A robot's cable sockets sit in a box behind its base and need a guard against feet and dropped tools; nobody stands on it. It mounts on a flat pad, 350 mm wide and 204 mm above the floor, with four M8 threads in a row at 60 and 150 mm either side of the middle. Measured from that row and the pad's top, the box reaches 155 mm back, 160 mm to either side and from 10 to 166 mm down. The sockets stand out to 185 mm back, and their plugs and cables leave to the rear. The box's fixing screws, 179 mm either side of the middle, and its rear service cover must stay within reach from behind. The hall is dusty, with weld spatter. 1,500 are needed a year.

The guard has to cover the top and both sides and leave the rear open for plugs and service. One piece of 3.04 mm mild steel does that: laser-cut, bent twice and powder-coated.

The top runs 254 mm back from the screw row, 69 mm past the socket faces, over the mated ends of the plugs. Two sides, 138 mm long, fold down at 90 degrees and end 179 mm below the pad, which leaves 25 mm to the floor. Their inner faces stand 249 mm from the middle, 70 mm outside the box's screws, so a key fits from behind.

Towards the pad the top narrows to about the pad's width. Four 9 mm holes take the M8 screws, and a fifth, above the sockets, takes a cable tie. The piece is too long for the tumbler, so its edges are brushed by hand before coating.

CAD program (FreeCAD, mm):

```python
"""Connector guard.

z = 0 is the pad's top. The screw row is at x = -358, and the rear is towards -x.
"""

import math
import FreeCAD as App
import Part
from FreeCAD import Vector

CLEARANCE = {3: 3.4, 4: 4.5, 5: 5.5, 6: 6.6, 8: 9, 10: 11, 12: 13.5, 16: 17.5, 24: 30}
GUARD_GAUGE = 3.04
GUARD_REAR, GUARD_HALF, GUARD_SIDE, GUARD_TIE = -612, 252, (-586, -448, 176), (-535, -126)
GUARD_BOLTS = [(-358, y) for y in (-150, -60, 60, 150)]


def outline(corners):
    """A flat face from its corners (x, y, z, corner radius)."""
    points = [Vector(x, y, z) for x, y, z, r in corners]
    edges, ends = [], []
    for i, p in enumerate(points):
        r = corners[i][3]
        if not r:
            ends.append((p, p, None))
            continue
        a = (points[i - 1] - p).normalize()
        b = (points[(i + 1) % len(points)] - p).normalize()
        half = a.getAngle(b) / 2
        setback = r / math.tan(half)
        middle = p + (a + b).normalize() * (r / math.sin(half) - r)
        ends.append((p + a * setback, p + b * setback, middle))
    for i, (start, end, middle) in enumerate(ends):
        if middle is not None:
            edges.append(Part.Arc(start, middle, end).toShape())
        edges.append(Part.LineSegment(end, ends[(i + 1) % len(ends)][0]).toShape())
    return Part.Face(Part.Wire(edges))


BEND_R = 3
GUARD_EDGE = GUARD_HALF - GUARD_GAUGE - BEND_R
GUARD_PLAN = [(GUARD_REAR, 4 - GUARD_EDGE, 0, 6), (GUARD_SIDE[0], -GUARD_EDGE, 0, 0), (GUARD_SIDE[1], -GUARD_EDGE, 0, 0), (-340, -172, 0, 10)]

plate = outline(GUARD_PLAN + [(x, -y, z, r) for x, y, z, r in GUARD_PLAN[::-1]]).extrude(Vector(0, 0, GUARD_GAUGE))
for x, y in [*GUARD_BOLTS, GUARD_TIE]:
    plate = plate.cut(Part.makeCylinder(CLEARANCE[8] / 2, GUARD_GAUGE + 2, Vector(x, y, -1)))

x0, x1, length = GUARD_SIDE
sides = []
for side in (-1, 1):
    # the bend
    y = side * GUARD_EDGE
    section = outline([(x0, y, 0, 0), (x1, y, 0, 0), (x1, y, GUARD_GAUGE, 0), (x0, y, GUARD_GAUGE, 0)])
    sides.append(section.revolve(Vector(0, y, -BEND_R), Vector(-side, 0, 0), 90))
    # the leaf behind the bend
    y = side * (GUARD_EDGE + BEND_R)
    top, bottom = -BEND_R, -BEND_R - length
    flap = outline([(x0, y, top, 0), (x0, y, bottom, 5), (x1, y, bottom, 5), (x1, y, top, 0)])
    sides.append(flap.extrude(Vector(0, side * GUARD_GAUGE, 0)))

result = plate.multiFuse(sides).removeSplitter()
Part.show(result)
```
